Under the left wing stub of a camera drone a removable cover carries the data radio, and this piece, 200 a year, gives the cover a seat inside the 1.1 mm skin. Measured from the nose tip (x right, z aft), the skin's opening spans x −178 to −112 and z 299 to 414 with 1.4 mm corners; the cover has six 2.4 mm holes at x −173 and −117, z 304, 356.5 and 409, its inner face is level with the skin's, and the radio, 28 by 60 by 9 mm and centred at x −143, z 371, must pass through with its leads. The surface is gently curved, about 0.8 mm over the length; the cover pulls with some 15 N when the parachute opens, dealers undo it for service, and the radio gives off 5 W.

The seat needs a curved face towards the skin and enough depth for screws. I print it in ASA, which bears sun and the radio's warmth, and 200 a year don't pay for a mould.

It is a ring 12.5 mm wide. It reaches 3.5 mm under the skin for glue and 9 mm under the cover for the screws. That leaves an opening of 48 by 97 mm, ample for the radio and its leads.

The outer face follows the wing. The back is flat, so the ring prints on it without supports. At the middle it is 5.8 mm thick, less at the ends where the skin curves away. It is thinnest at the outboard front corner, with about 4.4 mm at the screw and 3.6 mm at the edge.

Six 1.75 mm holes run through it, square to the skin, for 2.2 mm tapping screws. Shared by six, 15 N is only 2.5 N each, so the plastic needs no metal inserts.

The part in CadQuery (millimetres):

```python
"""Stub cover frame.

Drawn in place, from the nose tip, then laid on its flat back: the origin is on the back at the middle of the opening, x to the right, y aft, z toward the skin.
"""

from math import comb, hypot, sqrt
import cadquery as cq

TIP_X = 1400
APEX_Z, TIP_Z = 175, 900
CENTRE_CHORD, TIP_CHORD = 445, 220
SWEEP = (TIP_Z - APEX_Z) / TIP_X
AIRFOIL = (0, 2.9, 3.4, 3.3, 4.2, 0)  # control heights of the belly in % of the chord
EDGE_HALF = 0.7  # half the trailing edge
SKIN, SHELL = 0.8, 1.1
SKIRT = 8  # the forming tool runs on past the chord plane
STUB_COVER = ((-178, -112), (299, 414))
COVER_EDGE, FRAME_LAP, FRAME_LEDGE, FRAME_T, CORNER_R = 5, 3.5, 9, 5.8, 1.4


def chord(x):
    return CENTRE_CHORD + (TIP_CHORD - CENTRE_CHORD) * abs(x) / TIP_X


def chord_z(x, part):
    return APEX_Z + SWEEP * abs(x) + part * chord(x)


def airfoil_poles(x, depth=0.0):
    """Control points (y, z) of the belly at x, depth under the outside."""
    nose, tail = chord_z(x, 0) + depth * hypot(1, SWEEP), chord_z(x, 1)
    inset = (0, *[depth] * 4, min(depth, SKIN))
    return [
        (-(h * chord(x) / 100 + EDGE_HALF * k / 5 - inset[k]), nose + (tail - nose) * k * (k - 1) / 20)
        for k, h in enumerate(AIRFOIL)
    ]


def wing_point(x, z):
    poles = airfoil_poles(x)
    t = sqrt((z - poles[0][1]) / (poles[-1][1] - poles[0][1]))
    return cq.Vector(x, sum(comb(5, k) * t**k * (1 - t) ** (5 - k) * p[0] for k, p in enumerate(poles)), z)


def on_wing(x, z):
    """A plane on the belly, its normal pointing out of the skin."""
    at = wing_point(x, z)
    spanwise, aft = wing_point(x + 0.1, z) - at, wing_point(x, z + 0.1) - at
    return cq.Plane(at, spanwise, spanwise.cross(aft))


def skirted(x, depth):
    """Half a section, closed by a skirt beyond the chord plane."""
    poles = airfoil_poles(x, depth)
    return (
        cq.Workplane("YZ", origin=(x, 0, 0))
        .bezier(poles)
        .lineTo(SKIRT, poles[-1][1])
        .lineTo(SKIRT, poles[0][1])
        .close()
        .val()
    )


def grown(area, by):
    return [(low - by, high + by) for low, high in area]


def patch(area, by):
    """The plan of a cover, made larger by so much all round, drawn out toward the belly."""
    (x0, x1), (z0, z1) = grown(area, by)
    return (
        cq.Workplane("XZ", origin=((x0 + x1) / 2, 0, (z0 + z1) / 2))
        .rect(x1 - x0, z1 - z0)
        .extrude(20)
        .edges("|Y")
        .fillet(max(CORNER_R + by, CORNER_R))
    )


def cover_screws(area):
    (x0, x1), (z0, z1) = grown(area, -COVER_EDGE)
    return [on_wing(x, z) for x in (x0, x1) for z in (z0, (z0 + z1) / 2, z1)]


area = STUB_COVER
depth = SHELL

back = cq.Workplane(on_wing(sum(area[0]) / 2, sum(area[1]) / 2)).workplane(offset=-SHELL - FRAME_T)
wing_body = cq.Solid.makeLoft([skirted(x, depth + 0.02) for x in grown(area, 10)[0]], True)

frame = (
    patch(area, FRAME_LAP)
    .cut(patch(area, -FRAME_LEDGE))
    .intersect(cq.Workplane(back.plane).rect(200, 200).extrude(30))
    .intersect(cq.Workplane(obj=wing_body))
)
for place in cover_screws(area):
    frame = frame.cut(cq.Workplane(place).circle(1.75 / 2).extrude(-8))

result = cq.Workplane(obj=frame.solids().val().moved(back.plane.location.inverse))
```
